Customers bolt their own tools to the end of our boom, and this is the face they bolt to. Datum is the roll axis and the front face of a plastic gear wheel, 68 mm in diameter, that carries the part.

The wheel has four M4 threads on a 34 mm square. In its middle a steel shaft end of 13 mm diameter stands 4.5 mm proud of the datum. It centres the part, and at least 1 mm of it must remain in front to centre the tool. Tools have four M4 holes on the same 34 mm square.

The tool weighs up to 3 kg and is turned with 2.7 Nm. Tools get changed often, so the face must stand scratches and bare hands without rusting. Nothing should reach past the wheel's rim. Ten a year.

The plastic wheel needs a hard face that spreads the load of tool and screws. It is a flat piece with five holes, so laser cutting finishes it in one step. Stainless 304 needs no coating that tool changes could scratch off.

A thickness of 3 mm leaves 1.5 mm of the shaft end standing proud to centre the tool. The centre hole is 13.3 mm, a loose fit on the 13 mm shaft that a laser can hold.

The plate is 46 mm square. That puts 6 mm between the screw centres and the edge, and the rounded corners of 5 mm radius reach 30.5 mm from the axis, inside the wheel's 34 mm.

The four holes are 4.5 mm, clear for M4. They lie 24 mm from the axis, so 2.7 Nm puts only 2.7 / 0.024 / 4 = 28 N on each screw.

The part in CadQuery (millimetres):

```python
"""Flange."""

import cadquery as cq

CLEAR = {2.5: 2.9, 3: 3.4, 4: 4.5, 5: 5.5, 6: 6.6, 8: 8.4}
ROLL_PILOT = 13
FLANGE_W, FLANGE_T, FLANGE_R, FLANGE_HOLES = 46, 3, 5, 34

result = (
    cq.Workplane("XY")
    .rect(FLANGE_W, FLANGE_W)
    .extrude(FLANGE_T)
    .edges("|Z")
    .fillet(FLANGE_R)
    .faces(">Z")
    .workplane(origin=(0, 0, FLANGE_T))
    .hole(ROLL_PILOT + 0.3)
    .faces(">Z")
    .workplane(origin=(0, 0, FLANGE_T))
    .rarray(FLANGE_HOLES, FLANGE_HOLES, 2, 2)
    .hole(CLEAR[4])
)
```
